- Outer shell of a shower cartridge: carries the clamping load and guides and stops the turning lever holder. Heights count from its lower edge.
- Cup: 35.2 mm bore. Clamp nut: 28 mm bore, pressing down at 23 mm.
- Bottom plate: flange at 0 and a 31.5 mm spigot inside. Two barbs, 5 mm wide on ±y, stand 0.55 mm proud with flat undersides at 2.6 mm. The plate must snap in, fit one way only and take the torque.
- Lever holder: 31 mm flange with its top at 20.5 mm, and a 23 mm neck rising through this piece. Its flange has a 130° track, 3 mm deep, outside radius 12.9, centred on +y at mid swing.
- Limit ring: two fingers at radius 11.8 to 13.6, each 36° wide and centred on ±x at mid swing, tips at 28.7 mm. They must be stopped when the holder stands 55° toward hot, which is clockwise seen from above.
- Loads: 3.3 kN upward from the plate; 5 N m on either stop.
- 50,000 a year, in damp air.

Thrust runs straight up the wall, so the wall stands on the plate's flange all round: 35 mm outside, 31.7 mm inside. The weakest level is at the snap windows, where about 139 mm² remains: 3,300 / 139 = 24 MPa. PA6-GF30 carries that, and the shell is not a water seal.

Four slits, 11 mm high, free two 9 mm tabs that spring over the plate's barbs. One pair is 2 mm wide and the other 3 mm. Splines on the plate fill their feet, take the torque and fit one way only.

The roof is 2.5 mm thick. Above it a 27.4 mm neck clears the nut's bore by 0.3 mm a side and guides the holder in a 23.3 mm journal.

A 20° rib under the roof runs in the holder's track and gives 55° each way. At 5 N m it takes about 345 N. Two stops on the neck's top meet the limit ring's fingers at the hot end.

Draft is 0.6 degrees. Slides form the windows.

The part in FreeCAD (millimetres):

```python
"""Cartridge housing."""

import FreeCAD as App
import Part
from FreeCAD import Vector
from math import cos, radians, sin, tan

DRAFT = 0.6
ROOT_R = 0.5
BREAK = 0.3
GROOVE = 2
FLOOR_Z = 32
CASING_HALF_H = 10
CARTRIDGE_D = 35
PLATE_H = 8.5
FLANGE_H = 1.5
BARB_Z = 6.1
WINDOW_W = 5.4
WINDOW_H = 2.5
TAB_W = 9
SLIT_WIDTHS = (2, 3)
SLIT_H = 11
DISC_GAP = 0.3
FIXED_H = 3.2
MOVING_H = 4.5
CARRIER_H = 3.5
HOLDER_H = 4
NECK_D = 23
STOP_RIB_R = 13.2
STOP_HALF = 10
HOUSING_BORE, HOUSING_NECK, HOUSING_ROOF, NECK_TOP = 31.7, 27.4, 2.5, 84
RING_Z = 87.4
FINGER_HALF = 18
HOT_STOP = 30
SWING = 55
BALANCER_Z = FLOOR_Z + CASING_HALF_H
PLATE_Z = BALANCER_Z + CASING_HALF_H
HOUSING_Z = PLATE_Z + FLANGE_H + GROOVE
FIXED_Z = PLATE_Z + PLATE_H + DISC_GAP
MOVING_Z = FIXED_Z + FIXED_H
CARRIER_Z = MOVING_Z + MOVING_H
HOLDER_Z = CARRIER_Z + CARRIER_H
NUT_Z = HOLDER_Z + HOLDER_H + HOUSING_ROOF
WINDOW_SILL = PLATE_Z + BARB_Z - HOUSING_Z - 0.3


def lean(height):
    return height * tan(radians(DRAFT))


def slits():
    """The slits beside the housing's two snap tabs. They carry the torque on the stops, and fit one way only."""
    shapes = []
    for way, width in zip((1, -1), SLIT_WIDTHS):
        y = way * HOUSING_BORE / 2 - 3
        foot, head = width / 2, width / 2 - lean(SLIT_H)
        for side in (1, -1):
            x = side * (TAB_W + width) / 2
            profile = Part.makePolygon([
                Vector(x - foot, y, 0), Vector(x + foot, y, 0),
                Vector(x + head, y, SLIT_H), Vector(x - head, y, SLIT_H), Vector(x - foot, y, 0),
            ])
            shapes.append(Part.Face(profile).extrude(Vector(0, 6, 0)))
    return shapes


r, bore, neck = CARTRIDGE_D / 2, HOUSING_BORE / 2, HOUSING_NECK / 2
roof, top = NUT_Z - HOUSING_Z, NECK_TOP - HOUSING_Z
under, journal = roof - HOUSING_ROOF, NECK_D / 2 + 0.15

points = [
    Vector(x, 0, z) for x, z in (
        (bore, 0), (r, 0), (r - lean(roof), roof), (neck, roof), (neck - lean(top - roof), top), (journal, top),
        (journal + lean(top - under), under), (bore - lean(under), under),
    )
]
housing = Part.Face(Part.makePolygon(points + points[:1])).revolve(Vector(0, 0, 0), Vector(0, 0, 1), 360)

circles = [e for e in housing.Edges if isinstance(e.Curve, Part.Circle)]
housing = housing.makeFillet(ROOT_R, [
    e for e in circles
    if abs(e.Curve.Center.z - under) < 0.01 or (abs(e.Curve.Center.z - roof) < 0.01 and e.Curve.Radius > bore)
])
circles = [e for e in housing.Edges if isinstance(e.Curve, Part.Circle)]
housing = housing.makeFillet(BREAK, [e for e in circles if abs(e.Curve.Radius - neck) < 0.001])

# rib that stops the holder both ways
base = Vector(0, 0, under - 2.7)
rib = Part.makeCylinder(bore + 0.5, 2.7, base, Vector(0, 0, 1), 2 * STOP_HALF)
rib.rotate(Vector(0, 0, 0), Vector(0, 0, 1), 90 - STOP_HALF)
housing = housing.fuse(rib.cut(Part.makeCylinder(STOP_RIB_R, 2.7, base)))

# hot stops for the limit ring's two fingers
height = RING_Z - NECK_TOP - 0.2
inner, outer = journal + 0.05, neck - 0.15
base = Vector(0, 0, top)
ring = Part.makeCone(outer, outer - lean(height), height, base).cut(
    Part.makeCone(inner, inner + lean(height), height, base)
)
# pushing the wedge outwards as it rises drafts both of its flanks
push = lean(height) / sin(radians(HOT_STOP / 2))
for end in (-SWING - FINGER_HALF, 180 - SWING - FINGER_HALF):
    start, middle = radians(end - HOT_STOP), radians(end - HOT_STOP / 2)
    corners = [base] + [
        Vector(2 * outer * cos(angle), 2 * outer * sin(angle), top) for angle in (start, radians(end))
    ]
    wedge = Part.Face(Part.makePolygon(corners + corners[:1])).extrude(
        Vector(push * cos(middle), push * sin(middle), height)
    )
    housing = housing.fuse(ring.common(wedge))

housing = housing.cut(slits())

# windows for the barbs
housing = housing.cut(
    Part.makeBox(WINDOW_W, CARTRIDGE_D + 2, WINDOW_H, Vector(-WINDOW_W / 2, -(CARTRIDGE_D + 2) / 2, WINDOW_SILL))
)

result = housing.removeSplitter()
Part.show(result)
```
